Both sides of a robot's upper arm are hollow: one holds a belt drive, the other a cable bundle. Each needs a cover, and one design should fit both.

Datum: the elbow axis, on the flat rim that the cover sits on; x points toward the shoulder.

- Rim outline: a 50 mm radius round the datum, 38 mm radii round (146, ±13), joined above and below by hollow curves of 400 mm radius. The rim is 5 mm wide.
- M3 threads, 7 mm deep, at (116, ±43.5) and (-12, ±42.5).
- Inside, the cables stand up to 11.5 mm above the rim, the pulley's screws 4.5 mm.
- It has to take knocks from learners and come off for belt service.
- Indoors; it is the most visible surface of the arm.
- 600 a year.

At 600 a year for a visible, rounded shell, an injection mould pays. ABS takes knocks and can be moulded in the arm's white, with no painting.

The outline follows the rim and is symmetrical about the arm's long axis, so the same moulding fits both sides. It is 14 mm high with a 2 mm wall. The 12 mm inside clears the cables by 0.5 mm, which is tight but keeps the arm slim.

Everything is shaped for a mould that opens straight: 2° of draft on the skirt, a 12 mm radius round the outer edge, and no undercuts.

The four screws sit in wells 6.6 mm wide, so their heads lie below the surface. Each well's floor is 6 mm above the rim, on a boss that stands on the casting; tightening presses on solid plastic and doesn't bend the shell. An M3 x 12 screw then has 6 mm in the thread.

Bosses of full width down to the rim would run into the skirt and make the plastic 4 to 5 mm thick there, against 2 mm elsewhere, and the outside would show sink marks at all four screws. So the lowest 4 mm of each boss is slimmed to a sleeve, 5.5 mm across at its foot and 5.8 mm at its top, for draft. It stands about 0.6 mm or more clear of the skirt, which keeps its 2 mm wall there, and the screw's 5.5 mm head still presses on solid plastic right down to the casting. Above the sleeves, where the wells join the skirt, the plastic is still up to about 3 mm thick; a fine texture in the mould hides the faint mark that this can leave.

The part in build123d (millimetres):

```python
"""Upper arm cover. z = 0 is the rim; x runs from the shoulder axis toward the elbow axis, which is at x = 250."""

import math
from build123d import *

X, Y, Z = Vector(1, 0, 0), Vector(0, 1, 0), Vector(0, 0, 1)
UPPER_ARM = 250
CLEAR = {2.5: 2.9, 3: 3.4, 4: 4.5, 5: 5.5, 6: 6.6, 8: 9}
ARM_CHEEK = [(104, -13, 38), (185, -447, -400), (UPPER_ARM, 0, 50), (185, 447, -400), (104, 13, 38)]
ARM_SCREWS = [(134, 43.5), (134, -43.5), (262, 42.5), (262, -42.5)]
FORE_ROOT = 64
COVER_H, COVER_WALL, COVER_EDGE, COVER_DRAFT, WELL_D, WELL_Z = 14, 2, 12, 2, 6.6, 6
SLEEVE_D, SLEEVE_H = 5.5, 4  # the slim foot of each screw boss, clear of the skirt so that the outside doesn't sink
COVER_COVE = COVER_WALL / 2  # not used here: it belongs to another part, the forearm's cover


def seat(origin=(0, 0, 0), normal=Z, along=None):
    """A place on a face: its z stands out of the face."""
    return Plane(origin, along or (Y if abs(normal.X) > 0.99 else X), normal).location


def on_z(z, spots, way=1):
    return [seat((x, y, z), Z * way) for x, y in spots]


def tangents(circles):
    """For each circle of a chain: where the line to the next one leaves it and lands, and its direction."""
    lines = []
    for (x0, y0, r0), (x1, y1, r1) in zip(circles, circles[1:] + circles[:1]):
        angle = math.atan2(y1 - y0, x1 - x0) - math.asin((r1 - r0) / math.hypot(x1 - x0, y1 - y0))
        out = Vector(math.sin(angle), -math.cos(angle))
        lines.append((Vector(x0, y0) + out * r0, Vector(x1, y1) + out * r1, Vector(math.cos(angle), math.sin(angle))))
    return lines


def contour(circles, inset=0):
    """The face inside a band laid anticlockwise round a chain of circles."""
    lines, edges = tangents([(x, y, r - inset) for x, y, r in circles]), []
    for (start, end, way), following in zip(lines, lines[1:] + lines[:1]):
        edges += [Edge.make_line(start, end), Edge.make_tangent_arc(end, way, following[0])]
    return Face(Wire(edges))


def prism(face, plane, start, end, taper=0):
    return extrude(plane.offset(start) * face, end - start, dir=plane.z_dir, taper=taper, mode=Mode.PRIVATE)


STANDING = (Align.CENTER, Align.CENTER, Align.MIN)


def cut(*solids):
    add(list(solids), mode=Mode.SUBTRACT)


def boss(places, d, height):
    with Locations(places):
        Cylinder(d / 2, height, align=STANDING)


def spun(profile):
    """A solid of revolution about z from (diameter, z) corners; a third number chamfers that corner."""
    points, plain = [], [Vector(p[0] / 2, 0, p[1]) for p in profile]
    for k, (corner, here) in enumerate(zip(profile, plain)):
        points += [here + (plain[(k + step) % len(plain)] - here).normalized() * corner[2] for step in (-1, 1)] if corner[2:] else [here]
    return Solid.revolve(Face(Wire.make_polygon(points)), 360, Axis.Z)


def sink(places, profile):
    with Locations(places):
        add(spun(profile), mode=Mode.SUBTRACT)


def dome(outline, inset, faceted):
    """A cover's outside, or with an inset the room in it."""
    with BuildPart() as solid:
        if faceted:  # not used here: another part, the forearm's cover, has wide bevels and a square end
            skirt = 7 - inset * 0.6
            extrude(contour(outline, inset), skirt, taper=COVER_DRAFT)
            add(prism(contour(outline, inset + skirt * math.tan(math.radians(COVER_DRAFT))), Plane.XY, skirt, COVER_H - inset, 60))
            fillet([e for e in solid.edges() if e.bounding_box().size.Z < 0.01 and e.center().Z > 1], 6 - inset)
            split(bisect_by=Plane((FORE_ROOT + inset, 0, 0), z_dir=X.rotate(Axis.Y, COVER_DRAFT)))
            if inset:
                fillet(solid.faces().sort_by(Axis.X)[0].edges().sort_by(Axis.Z)[1:], COVER_COVE)
        else:
            extrude(contour(outline, inset), COVER_H - inset, taper=COVER_DRAFT)
            fillet(solid.edges().group_by(Axis.Z)[-1], COVER_EDGE - inset)
    return solid.part


def cover_forms(outline, screws, faceted=False):
    """The outside with its screw wells, and the room with its bosses and screw holes."""
    spots = on_z(0, screws)
    with BuildPart() as outside:
        add(dome(outline, 0, faceted))
        sink(spots, [(0, WELL_Z), (WELL_D, WELL_Z), (WELL_D + 0.6, COVER_H + 1), (0, COVER_H + 1)])
    with BuildPart() as room:
        add(dome(outline, COVER_WALL, faceted))
        sink(spots, [(0, 0), (SLEEVE_D, 0), (SLEEVE_D + 0.3, SLEEVE_H), (WELL_D + 3.3, SLEEVE_H), (WELL_D + 4, COVER_H), (0, COVER_H)])
        boss(spots, CLEAR[3], WELL_Z)
    return outside.part, room.part


def side_cover(*form):
    outside, room = cover_forms(*form)
    with BuildPart() as cover:
        add(outside)
        cut(room)
    return cover.part


ARM_COVER = (ARM_CHEEK, ARM_SCREWS)

result = side_cover(*ARM_COVER)
```
